- Needed: 3,600 a year, for the arms of a racing quadcopter.
- Each arm is a square aluminium tube with a wall of only 0.5 mm, 19 mm between its inner faces. M4 bolts pass through 4.2 mm holes in opposite walls.
- The part stops a bolt from crushing the tube. Each bolt is tightened to 2 N m, about 2,500 N.
- It is slid in from the tube's open end and must stay in line with the holes when the bolt is taken out for a repair.
- Some bolts are upright and some level. Three leads, each 5 mm thick, must pass them all inside the tube.
- Vibration, damp and dust.

A plain turned bush round the bolt carries the clamp straight from wall to wall. It is aluminium, which keeps it light.

The outside is 6.5 mm. Past upright and level bushes alike, that leaves (19 − 6.5)/2 = 6.25 mm in each corner of the tube, enough for a 5 mm lead. The bore is 4.2 mm, to match the holes. The narrowest bearing is the end face inside its 0.2 mm chamfer: 2,500 / 15.4 = 163 MPa, under the metal's yield of about 240.

The length is 18.9 mm. That lets the bush slide in and leaves 0.05 mm at each end for epoxy, which holds it when the bolt is out. A pin through the holes keeps it in line while the epoxy cures. Any longer gap would let the thin wall bow before the bush took the load.

CAD program (FreeCAD, mm):

```python
"""Root sleeve."""

import FreeCAD as App
import Part
from FreeCAD import Vector

TUBE = 20
TUBE_WALL = 0.5
M4_HOLE = 4.2
ROOT_SLEEVE = 6.5
SLEEVE_EDGE = 0.2
BOND_LINE = 0.05  # epoxy at each end, cured with a pin through the bolt holes
SLEEVE_LENGTH = TUBE - 2 * TUBE_WALL - 2 * BOND_LINE
outside = ROOT_SLEEVE
bore = M4_HOLE

bush = Part.makeCylinder(outside / 2, SLEEVE_LENGTH)
bush = bush.makeChamfer(SLEEVE_EDGE, [e for e in bush.Edges if isinstance(e.Curve, Part.Circle)])
bush = bush.cut(Part.makeCylinder(bore / 2, SLEEVE_LENGTH + 2, Vector(0, 0, -1)))

result = bush
Part.show(result)
```
